- The frame of a hand lever that unlatches an optical module and then pulls it out.
- It straddles the nose. Datum, mm: x centreline, y port face, z nose underside.
- Pivots: fixed 1.5 pins at y 3.5, z 1.8; pin heads begin at x ±8.95.
- Inside it: slider plates, outer faces x ±8.15, with dimples 0.25 high and 1.4 wide at the base, at y 5, z 8.8, that must hold the lever shut.
- It carries two pressed-in pins, knurls 1.43, at y 7.3, z 2.8.
- Closed, it rests on the casting's face at y 9; roof at z 10.8. It swings 55° forward and may not pass z −0.1.
- A plastic grip encloses its top: z 11.1–12.9, x ±9.3; y 3.1–5.8 at the middle, widening to y 6.9 near x ±4.7; y 1.4–4.8 at the ends, beyond x ±6.9.
- Load: 30 N straight forward when open, by a finger 12 wide.
- 100,000 a year, indoors.

The finger load decides the material. With the lever open, 30 N bends the crossbar mostly across its thin side. At the grip's waist the bar can be 2.1 wide, which leaves 0.3 of plastic at each edge. In 0.6 sheet, with the ends taken as hinged, 24.6 N across the sheet gives 541 MPa and 17.2 N in its plane adds 108. The sum, about 650 MPa, would bend annealed 304. Half-hard strip yields at 760.

The shape is an inverted U, pierced and bent in a progressive die, with bend radii of one thickness. The legs' inner faces stand at x ±8.25, 0.1 outside the slider, and leave 0.1 under the pin heads.

The pivot holes are 1.6, to turn freely; the others are 1.35, to grip the knurls. A 1.3 × 2.5 slot in each leg receives the dimple. The toe is rounded at 1.7, so that it drops only to z 0.02 as the lever swings, or −0.03 with the 0.05 of play at the pivots. Rounded at 1.5, it would drop to −0.06, and the play could take it 0.01 past the limit. Two 1.0 holes in the crossbar let the plastic key through.

CAD program (CadQuery, mm):

```python
"""Bail."""

import math

import cadquery as cq

GAP = 0.1
BLOCK_Y = 9
BAIL_SHEET = 0.6
BAIL_X = 8.25
PIVOT_Y = 3.5
PIVOT_Z = 1.8
PIVOT_D = 1.5
DRIVE_Y = 7.3
DRIVE_Z = 2.8
DRIVE_HOLE = 1.35
DETENT_Y = 5
DETENT_Z = 8.8
DETENT_SLOT_L, DETENT_SLOT_W = 2.5, 1.3
LEG_Y, LEG_Z, LEG_TOP, LEG_CORNER, TOE_R, HEEL_R = 1.7, 0.1, 10.8, 1.8, 1.7, 3  # the toe stays above z -0.1 as the lever swings
GRIP_HALF, GRIP_Z, GRIP_H = 9.3, 11.1, 1.8
GRIP_Y, GRIP_END, WAIST_Y, WAIST_END = 1.4, 4.8, 3.1, 5.8
SCOOP_X, LOBE_X, LOBE_Y, LOBE_FOOT = 6.2, 4.7, 6.9, 6.9
BAR_Z, SKIN, KEY_HOLE = GRIP_Z + (GRIP_H - BAIL_SHEET) / 2, 0.3, (4.4, 4.5, 1)  # crossbar, the plastic over its edges, and its key holes


def sheet_u(half, knee, t):
    """The base of a U of sheet with its two bends, in x and z: inner half width, the height where the legs begin, and thickness."""
    bend = half - t
    inner, outer = t * math.sqrt(0.5), 2 * t * math.sqrt(0.5)
    return (
        cq.Workplane("XZ")
        .moveTo(-half - t, knee)
        .threePointArc((-bend - outer, knee + outer), (-bend, knee + 2 * t))
        .lineTo(bend, knee + 2 * t)
        .threePointArc((bend + outer, knee + outer), (half + t, knee))
        .lineTo(half, knee)
        .threePointArc((bend + inner, knee + inner), (bend, knee + t))
        .lineTo(-bend, knee + t)
        .threePointArc((-bend - inner, knee + inner), (-half, knee))
        .close()
    )


def grip_plan(inset=0):
    """The grip's wavy outline in x and y; with an inset, that of the crossbar inside it."""
    front, rear, foot = GRIP_Y + inset, GRIP_END - inset, LOBE_FOOT - inset / 2
    half = (
        cq.Workplane("XY")
        .spline(
            [(0, WAIST_Y + inset), (SCOOP_X / 2, WAIST_Y + inset - 0.6), (SCOOP_X + 0.6, front)],
            tangents=[(1, 0), (1, 0)],
        )
        .lineTo(GRIP_HALF, front)
        .lineTo(GRIP_HALF, rear)
        .lineTo(foot, rear)
        .spline(
            [
                (LOBE_X + 1.2 - inset, LOBE_Y - 0.6 - inset / 2),
                (LOBE_X - inset / 2, LOBE_Y - inset),
                (LOBE_X / 2, WAIST_END + 0.35 - inset),
                (0, WAIST_END - inset),
            ],
            tangents=[(-1, 1), (-1, 0)],
            includeCurrent=True,
        )
        .wire()
        .val()
    )
    outline = cq.Wire.combine([half, half.mirror("YZ")])[0]
    return cq.Face.makeFromWires(outline).clean()


def bail_leg(top):
    """One leg's outline in y and z, up to the height top."""
    neck = GRIP_END - SKIN
    return (
        cq.Sketch()
        .polygon([
            (LEG_Y, LEG_Z),
            (BLOCK_Y, LEG_Z),
            (BLOCK_Y, LEG_TOP - LEG_CORNER),
            (BLOCK_Y - LEG_CORNER, LEG_TOP),
            (neck, LEG_TOP),
            (neck, top),
            (LEG_Y, top),
            (LEG_Y, LEG_Z),
        ])
        .vertices("<X and <Y")
        .fillet(TOE_R)
        .reset()
        .vertices(">X and <Y")
        .fillet(HEEL_R)
        .reset()
        .vertices(cq.selectors.BoxSelector(
            (neck - 0.1, LEG_TOP - LEG_CORNER - 0.1, -1),
            (BLOCK_Y + 0.1, LEG_TOP + 0.1, 1),
        ))
        .fillet(0.2)
        .reset()
    )


knee = BAR_Z - BAIL_SHEET

plan = (
    cq.Workplane(obj=grip_plan(SKIN))
    .extrude(GRIP_Z + GRIP_H)
    .pushPoints([(-KEY_HOLE[0], KEY_HOLE[1]), KEY_HOLE[:2]])
    .circle(KEY_HOLE[2] / 2)
    .cutThruAll()
)

leg = (
    cq.Workplane("YZ", origin=(BAIL_X, 0, 0))
    .placeSketch(bail_leg(knee))
    .extrude(BAIL_SHEET)
    .moveTo(PIVOT_Y, PIVOT_Z)
    .circle((PIVOT_D + GAP) / 2)
    .moveTo(DRIVE_Y, DRIVE_Z)
    .circle(DRIVE_HOLE / 2)
    .moveTo(DETENT_Y, DETENT_Z)
    .slot2D(DETENT_SLOT_L, DETENT_SLOT_W, 90)
    .cutThruAll()
)

bail = (
    sheet_u(BAIL_X, knee, BAIL_SHEET)
    .extrude(-BLOCK_Y)
    .intersect(plan)
    .union(leg)
    .union(leg.mirror("YZ"))
)

result = bail
```
